This piece closes the top of a robot's steel column and carries the removable upper body. The column is a 40 mm square tube with a 1.5 mm wall. Its axis is the datum; +y points to the rear.

- The upper body stands on a flat flange, 104 mm square, with M6 threads at (±40, ±40). Its screws come from below.
- Round it lie a 2 mm steel ring and a plastic drum, both with a 146 mm bore. They need M5 threads on a radius of 82 mm, at 30°, 150° and 270° from +x.
- Six rods end in the ring, with their inner sides at a radius of 93.5 mm. Stay inside them.
- A cable plug 19 mm across passes at (0, 36). The nut of its socket, 18 mm across flats and 2 mm thick, hangs under the flange there.

A push on the head puts 28 N m on this joint. Indoor use; 40 needed each year.

One flat plate can serve both joints. I laser cut it from 3 mm mild steel, because it is welded to a steel column.

The middle is a 104 mm square, the size of the flange above. The screw rows are 80 mm apart, so 28 N m puts 350 N on one row, 20 mm outside the column's face. That bends the plate with 7 N m. If only the column's 40 mm of width resisted, the stress would be 7,000/60 = 117 MPa, half of yield.

Three arms, 22 mm wide, reach under ring and drum. They end at a radius of 93 mm, just short of the rods. Each has a 6.4 mm hole for a self-clinching M5 nut, so the drum's screws need no spanner below.

The plug passes through a 23 mm hole, which also takes the socket's nut: that is 20.8 mm across its corners, and has 1.1 mm to spare all round. The hole stays 4.5 mm clear of the column and of the plate's rear edge. The M6 screws have 6.6 mm holes.

The model, in build123d:

```python
"""Waist plate."""

import math
from build123d import *

CLEAR = {3: 3.4, 4: 4.5, 5: 5.5, 6: 6.6, 8: 9, 10: 10.5}  # clearance holes
CLINCH_HOLE = {4: 5.4, 5: 6.4, 6: 8.7}
PLATE_T = 3  # thickness
PLUG_AT = (0, 36)
PLUG_PASS = 23
WAIST_ARM = 22
WAIST_HOLES = 80
WAIST_PCD = 164
FLANGE_SIZE = 104


def sin(degrees):
    return math.sin(math.radians(degrees))


def cos(degrees):
    return math.cos(math.radians(degrees))


def grid(wide, deep, x=0, y=0):
    """Four points on a rectangle about (x, y)."""
    return [(x + i * wide / 2, y + j * deep / 2) for i in (-1, 1) for j in (-1, 1)]


def ring(diameter, count=4, start=45):
    """Points on a bolt circle."""
    return [(diameter / 2 * cos(start + 360 * k / count), diameter / 2 * sin(start + 360 * k / count)) for k in range(count)]


WAIST_SCREWS = grid(WAIST_HOLES, WAIST_HOLES)
DRUM_SCREWS = ring(WAIST_PCD, 3, 30)

with BuildPart() as plate:
    with BuildSketch() as plan:
        Rectangle(FLANGE_SIZE, FLANGE_SIZE)
        with PolarLocations(WAIST_PCD / 4, len(DRUM_SCREWS), 30):
            Rectangle(WAIST_PCD / 2 + WAIST_ARM, WAIST_ARM)
        fillet(plan.vertices(), 3)
        for places, d in (([PLUG_AT], PLUG_PASS), (WAIST_SCREWS, CLEAR[6]), (DRUM_SCREWS, CLINCH_HOLE[5])):
            with Locations(*places):
                Circle(d / 2, mode=Mode.SUBTRACT)
    extrude(amount=PLATE_T)

result = plate.part
```
